- Keeps a vertical push rod in line beside a chassis wall, and supports the spring that lifts it.
- Rod: 16 mm in diameter, its axis 30 mm from the wall's face, sliding 84 mm.
- The rod also passes through a second guide, 209 mm higher.
- Spring: 25 mm outside diameter, round the rod. It stands on this part and presses down with up to 175 N.
- At the top of its stroke, a foot on the rod comes up against this part's underside with about 60 N.
- Side loads on the rod are taken elsewhere.
- Dusty, sometimes wet; the rod must never jam.
- 4,000 a year, two per machine.

The forces are small: 175 N at 30 mm from the wall gives about 5 MPa at the root. Mild steel S235 is enough, and freedom from jamming decides the rest.

I use a flat 12 mm plate welded to the wall by its straight edge. Its hole is 16.5 mm. The 0.5 mm of play lets dirt through and forgives small errors of line with the upper guide. The hole is wider than the plate is thick, so the laser cuts it to size, with no drilling or reaming.

The plate is 42 mm wide and reaches 21 mm past the rod's axis. That leaves at least 8.5 mm of flat round the spring, and the same flat underside stops the rod's foot. The two free corners have a 10 mm radius.

The part in FreeCAD (millimetres):

```python
"""Push guide."""

import FreeCAD as App
import Part
from FreeCAD import Vector

REAR_WALL_X = 645
EAR_T = 20
REAR_EAR_X = REAR_WALL_X - 1
PUSH_D = 16
GUIDE_T = 12
PUSH_X = REAR_EAR_X - EAR_T - 1 - PUSH_D / 2

body = Part.makeBox(REAR_WALL_X - PUSH_X + 21, 42, GUIDE_T, Vector(-21, -21, -GUIDE_T / 2))

# Round the two upright edges at the -X end
corners = [
    e for e in body.Edges
    if all(abs(v.X + 21) < 1e-6 for v in e.Vertexes)
    and abs(e.Vertexes[0].Y - e.Vertexes[1].Y) < 1e-6
]
body = body.makeFillet(10, corners)

hole = Part.makeCylinder((PUSH_D + 0.5) / 2, GUIDE_T + 2, Vector(0, 0, -GUIDE_T / 2 - 1))
result = body.cut(hole)

Part.show(result)
```
